This part joins a robot's forearm to the reducer that rolls it ±180°. One per robot.

Zero is the reducer's output face, positive toward the forearm. The output is 76 mm across, with twelve M4 threads on a 57 mm circle, the first at 15°. The fixed housing and the elbow's rim lie at −3 mm. The forearm's face is at +15 mm. It has a 76 mm recess 5 mm deep, eight 6.6 mm holes on a 118 mm circle starting at 22.5°, and a 6 mm dowel hole on that circle at 0°. A cable liner, 27 mm outside, must be held in the middle.

Peak torque is 98 N m, with about 130 N m of steady bending. The forearm comes off from its own side, without loosening the reducer. The elbow's rim has a 6 mm zero notch at 90°; provide its partner.

Two screw circles are the key to quick removal. The inner twelve M4 hold this flange on the reducer; the outer eight M6 threads take the forearm's screws from the front.

At 5 kN each, the M4 screws grip with 12 × 5000 × 0.15 × 0.0285 = 257 N m, against 98 N m. Their heads are sunk 8 mm, below the forearm's face.

I turn it from 6061-T6, since all seats are concentric. A 2 mm deep recess centres it on the 76 mm output. On the other side a spigot 75.92 mm across and 3 mm high centres the forearm, and a reamed 6 mm hole takes the dowel that sets its angle. The 138 mm rim reaches back to −2 mm, so only a 1 mm gap to the elbow is left for dust. The 27 mm bore holds the liner by a press fit. The 6 mm notch is cut in the back of the rim.

The part in build123d (millimetres):

```python
"""Roll flange."""

import math
from collections import namedtuple
from build123d import *

ELBOW = 110
PITCH = {3: 0.5, 4: 0.7, 5: 0.8, 6: 1, 8: 1.25, 10: 1.5, 12: 1.75, 16: 2}
CLEARANCE = {3: 3.4, 4: 4.5, 5: 5.5, 6: 6.6, 8: 9, 10: 11, 12: 14, 16: 17.5}
LEAD_IN, SEAL_LEAD = 0.5, 1.2  # chamfers at seats, and where rubber slides in
SLIP = 0.04
RIGHT, LEFT, BACK, FRONT, UP, DOWN = (1, 0, 0), (-1, 0, 0), (0, 1, 0), (0, -1, 0), (0, 0, 1), (0, 0, -1)
Holes = namedtuple("Holes", "kind face spots d depth through seat pitch", defaults=(False, None, None))
Bore = namedtuple("Bore", "face d depth fit lead", defaults=(True, LEAD_IN))
Notch = namedtuple("Notch", "face angle r out depth")
GAUGE_D = 6  # each axis is at zero when a pin of this size lies in the notches on both sides of its joint


def face(origin, out):
    """A face through origin that looks along out; its own x is the link's x, or the link's y on side faces."""
    return Plane(origin, x_dir=BACK if out[0] else RIGHT, z_dir=out)


def circle_of(pcd, count, start=0):
    return [(pcd / 2 * math.cos(a), pcd / 2 * math.sin(a)) for a in (math.radians(start + k * 360 / count) for k in range(count))]


def tapped(on, spots, d, depth, through=False, pitch=None):
    return Holes("tap", on, spots, d, depth, through, None, pitch or PITCH[d])


def clear(on, spots, screw, depth, seat=None):
    """Through holes for screws; seat is a counterbore or spot face (across, deep)."""
    return Holes("drill", on, spots, CLEARANCE[screw], depth, True, seat)


def reamed(on, spots, d, depth, through=False):
    return Holes("ream", on, spots, d, depth, through)


def tap_drill(d, pitch):
    return math.ceil(round((d - pitch) * 10, 3)) / 10


def spots_on(on, spots):
    return [on.location * Pos(x, y) for x, y in spots]


def notch_cutter(notch):
    """A slot with a round end, from the rim of a face inward."""
    with BuildPart(mode=Mode.PRIVATE) as slot:
        with BuildSketch(Plane(notch.face.location * Rot(0, 0, notch.angle))):
            with Locations(((notch.r + notch.out) / 2, 0)):
                SlotCenterToCenter(notch.out - notch.r, GAUGE_D)
        extrude(amount=-notch.depth)
    return slot.part


def machine(*features):
    """Cuts bores, holes and notches into the part that is being built."""
    cutters = []
    for f in features:
        if isinstance(f, Notch):
            cutters.append(notch_cutter(f))
            continue
        if isinstance(f, Bore):
            r = f.d / 2
            line, places = [(r + f.lead, 0), *[(r, -f.lead)] * bool(f.lead), (r, -f.depth)], [f.face.location]
        else:
            r, places = f.d / 2, spots_on(f.face, f.spots)
            line = [(f.seat[0] / 2, 0), (f.seat[0] / 2, -f.seat[1]), (r, -f.seat[1])] if f.seat else [(r, 0)]
            line.append((r, -f.depth))
            if f.kind in ("tap", "ream") and not f.through:  # the drill goes deeper than tap or reamer
                pilot, more = (tap_drill(f.d, f.pitch) / 2, 2 * f.pitch) if f.kind == "tap" else (r - 0.1, 1)
                line += [(pilot, -f.depth), (pilot, -f.depth - more)]
        tip = r / math.tan(math.radians(59)) if getattr(f, "kind", None) == "sink" else 0
        cutter = Solid.revolve(half_section([(0, 0), *line, (0, line[-1][1] - tip)]), 360, Axis.Z)
        cutters += [cutter.moved(place) for place in places]
    add(cutters, mode=Mode.SUBTRACT)


def half_section(points):
    """The face that is revolved about z, from (radius, z); a third number rounds that corner."""
    shape = Face(Wire.make_polygon([(p[0], 0, p[1]) for p in points]))
    for p in points:
        if len(p) > 2:
            shape = shape.fillet_2d(p[2], [shape.vertices().sort_by_distance((p[0], 0, p[1]))[0]])
    return shape


def turned(*steps, edge=LEAD_IN):
    """A lathe profile from (diameter, z), anticlockwise; square outside corners get a chamfer."""
    points, out = [(d / 2, z) for d, z in steps], []
    for a, b, c in zip(points[-1:] + points, points, points[1:] + points[:1]):
        u, v = (b[0] - a[0], b[1] - a[1]), (c[0] - b[0], c[1] - b[1])
        lu, lv = math.hypot(*u), math.hypot(*v)
        if b[0] > 0 and (u[0] * v[1] - u[1] * v[0]) / (lu * lv) > 0.999 and min(lu, lv) > 2.2 * edge:
            out += [(b[0] - edge * u[0] / lu, b[1] - edge * u[1] / lu), (b[0] + edge * v[0] / lv, b[1] + edge * v[1] / lv)]
        else:
            out.append(b)
    return out


Servo = namedtuple("Servo", "name side length cap cap_d pilot spigot pcd screw flange shaft reach key ring plug kg")
ELBOW_MOTOR = Servo("AC servo motor 80, 1 kW, 3.18 N m, 5000 rpm, 24 V brake, absolute encoder", 80, 142, 24, 62, 70, 3, 90, 6, 10, 19, 35, 6, 72, (20, 16), 3.7)
Cycloid = namedtuple("Cycloid", "name od spigot length flange pcd count screw carrier out_pcd out_count out_screw hole ratio kg")
J3_GEAR = Cycloid("cycloidal reducer, RV type 42N, 121 to 1, 412 N m", 159, 136, 66, (16, 34), 147, 16, 6, 118, 84, 6, 10, 37, 121, 6.3)
Wave = namedtuple("Wave", "name od flange pcd screw body depth top out_z out_d out_pcd out_count out_screw bore shaft in_d in_pcd in_z ratio kg")
J4_GEAR = Wave("strain wave reducer, hollow unit 25, 50 to 1, 39 N m, crossed roller output", 115, 9, 102, 4, 90, 27.5, 18, 21, 76, 57, 12, 4, 29, 35, 42, 35.5, -33.5, 50, 2.05)


def output_holes(gear):
    return circle_of(gear.out_pcd, gear.out_count, 180 / gear.out_count)


J3_SEAL = (35, 52, 7)
J3_SEAT_X = -86
ELBOW_X = (-80, 104)
J4_LIP_Y = -110
J4_SEAT_Y = -92
J3_CASE_FACE, J3_MOTOR_FACE, J3_WALL = face((J3_SEAT_X + J3_GEAR.flange[1], 0, 0), LEFT), face((34, 0, 0), RIGHT), 20
J4_CASE_FACE = face((0, J4_SEAT_Y, ELBOW), FRONT)
ELBOW_BORES = {
    "lip": Bore(face((ELBOW_X[0], 0, 0), LEFT), J3_GEAR.od + 3, J3_CASE_FACE.origin.X - ELBOW_X[0], False),
    "J3 case": Bore(J3_CASE_FACE, J3_GEAR.spigot, 22, lead=SEAL_LEAD),
    "J3 pilot": Bore(J3_MOTOR_FACE, ELBOW_MOTOR.pilot, 4),
    "J3 seal": Bore(J3_MOTOR_FACE.offset(-4), J3_SEAL[1], 10, lead=SEAL_LEAD),
    "J3 input": Bore(J3_MOTOR_FACE.offset(-14), J3_SEAL[0] + 9, J3_WALL - 14, False),
    "J4 lip": Bore(face((0, J4_LIP_Y, ELBOW), FRONT), J4_GEAR.od + 5, J4_SEAT_Y - J4_LIP_Y, False),
    "J4 case": Bore(J4_CASE_FACE, J4_GEAR.body, 29)}
J4_NOTCH = Notch(ELBOW_BORES["J4 lip"].face, 90, 68, 82, 6)
ROOT_Y = -128
ROOT_PILOT = 76
ROOT_PCD = 118
ROOT_SCREWS = circle_of(ROOT_PCD, 8, 22.5)  # they go in from the front, so forearm and wrist come off as one unit
ADAPTER_T, LINER_D = J4_SEAT_Y - J4_GEAR.out_z - ROOT_Y, 27
ADAPTER_D, ADAPTER_BACK = 138, face((0, 0, -2), DOWN)
ADAPTER_PROFILE = turned((LINER_D, 0), (J4_GEAR.out_d, 0), (J4_GEAR.out_d, -2), (ADAPTER_D, -2), (ADAPTER_D, ADAPTER_T), (ROOT_PILOT - 2 * SLIP, ADAPTER_T),
                         (ROOT_PILOT - 2 * SLIP, ADAPTER_T + 3), (LINER_D, ADAPTER_T + 3))
ROOT_DOWEL, DOWEL = circle_of(ROOT_PCD, 1), (6, 16)  # clocks the forearm on the roll flange
ADAPTER_HOLES = [clear(face((0, 0, ADAPTER_T + 3), UP), output_holes(J4_GEAR), J4_GEAR.out_screw, ADAPTER_T + 3, (8, 8)),
                 tapped(face((0, 0, ADAPTER_T), UP), ROOT_SCREWS, 6, ADAPTER_T + 2, True), reamed(face((0, 0, ADAPTER_T), UP), ROOT_DOWEL, DOWEL[0], DOWEL[1] / 2)]
ADAPTER_NOTCH = J4_NOTCH._replace(face=ADAPTER_BACK, angle=-J4_NOTCH.angle)


def lathe_piece(profile, *holes):
    with BuildPart() as piece:
        revolve(half_section(profile))
        if holes:
            machine(*holes)
    return piece.part


result = lathe_piece(ADAPTER_PROFILE, *ADAPTER_HOLES, ADAPTER_NOTCH)
```
